Nine keys on top of an outdoor robot's sealed lid have to work without letting rain through.

From the middle of the panel recess, with x toward the user and y across:

- The recess is 86.4 × 80.4 mm and 1 mm deep; the keypad is bonded into it.
- A clear display window of 31 × 66 mm fills x = -38 to -7.
- Keys at x = 4: y = -28, -14, 0, 14, 28. Keys at x = 19: y = -21, 0, 14, 28.
- The lid's opening under each key is 12.2 mm long in x and 11.2 mm across; 13.2 mm at both ends of the first row, 25.2 mm at y = -21.
- Switch tops lie 6.4 mm below the panel's face under the first row, and 6.9 mm under the second.
- Light finger pressure must work a switch, and the keys must be found by touch.
- Sun, rain and wet gloves. 20,000 a year.

One soft sheet over all nine openings leaves no gap round any key, so I mould keys, skin and plungers together in TPU, which flexes and wears well.

The sheet is 1.2 mm thick where it is bonded down, enough to handle and to stand 0.2 mm proud of the panel. Over each opening it thins to a 0.6 mm skin. The key is smaller than its opening by 1.6 mm all round, and that band of skin is the hinge. I expect a click at about 3 N, to be tested on first mouldings.

Each key is embossed 0.6 mm with sloping sides, so a finger finds it. The emboss is hollowed from behind to keep the skin even. Under each key a 3 mm pin reaches down to its switch; the 22 mm key has two. The panel slopes against the board, so the pins of the second row are 0.5 mm longer. The window's hole has 0.1 mm of clearance all round.

The 22 mm key's pins are at y = -26.5 and -15.5, each over a switch of its own. A single pin in the middle would be up to 11 mm from where a finger may land, and near the ends the soft skin would dent and leave the switch alone. With two, no press along the key is more than 5.5 mm from a pin, much as on the 10 mm keys. I ask the board's designer for a switch under each of the two pins, with its top at the second row's 6.9 mm, the two wired in parallel. A press midway between the pins is shared by both, and with switches like the others it would take up to 2 × 3 = 6 N, so these two must be of half the others' force.

The model, in CadQuery:

```python
"""Keypad. x runs from the panel's front edge, so the middle of the recess is at x = 60; z = 0 is the panel's face."""

import math
import cadquery as cq

DRAFT = math.tan(math.radians(1.5))
PANEL = cq.Location((-118, 0, 213.5), (0, -1.9, 0))  # the panel's top face, from its front edge
KEYS = [(64, -28, 10), (64, -14, 8), (64, 0, 8), (64, 14, 8), (64, 28, 10), (79, -21, 22), (79, 0, 8), (79, 14, 8), (79, 28, 8)]  # x, y, width
KEY_WEB, KEY_SKIN = 1.6, 0.6  # the keys are embossed in a skin, and click at about 3 N
SWITCH_LEVEL = 209.2


def rectangle(x0, x1, y0, y1, z0, z1, radius):
    """A block with rounded upright edges."""
    return (
        cq.Workplane("XY", origin=((x0 + x1) / 2, (y0 + y1) / 2, z0))
        .rect(x1 - x0, y1 - y0)
        .extrude(z1 - z0)
        .edges("|Z")
        .fillet(radius)
    )


def drafted(key, z0, z1, grow, slope):
    """The key's outline, grown outward by grow at z0, narrowing toward z1."""
    x, y, wide = key
    outline = cq.Sketch().rect(9 + 2 * grow, wide + 2 * grow).vertices().fillet(2 + grow)
    return (
        cq.Workplane("XY", origin=(x, y, z0))
        .placeSketch(outline)
        .extrude(z1 - z0, taper=math.degrees(math.atan(slope)))
    )


def pin(d, z0, z1, at, slope):
    """A cylinder of diameter d at z0 that narrows toward z1 by slope."""
    length = z0 - z1
    return cq.Workplane(
        obj=cq.Solid.makeCone(d / 2, d / 2 - slope * length, length, cq.Vector(at[0], at[1], z0), cq.Vector(0, 0, -1))
    )


keypad = rectangle(17, 103, -40, 40, -1, 0.2, 5)
keypad = keypad.cut(rectangle(21.9, 53.1, -33.1, 33.1, -2, 1, 3.1))  # the display

for key in KEYS:
    x, y, wide = key
    keypad = keypad.union(drafted(key, 0.2, 0.8, 0, 0.6))
    keypad = keypad.cut(drafted(key, -1, 0.2 - KEY_SKIN, KEY_WEB, 0.3))
    keypad = keypad.cut(drafted(key, 0.2 - KEY_SKIN, 0.8 - KEY_SKIN, -0.5, 0.6))
    pins = (y - wide / 4, y + wide / 4) if wide > 10 else (y,)  # the long key has two, each over its own switch
    switch = SWITCH_LEVEL - (PANEL * cq.Location((x, y, 0))).toTuple()[0][2]
    for at in pins:
        keypad = keypad.union(pin(3, 0.8 - KEY_SKIN, switch, (x, at), DRAFT))

result = keypad
```
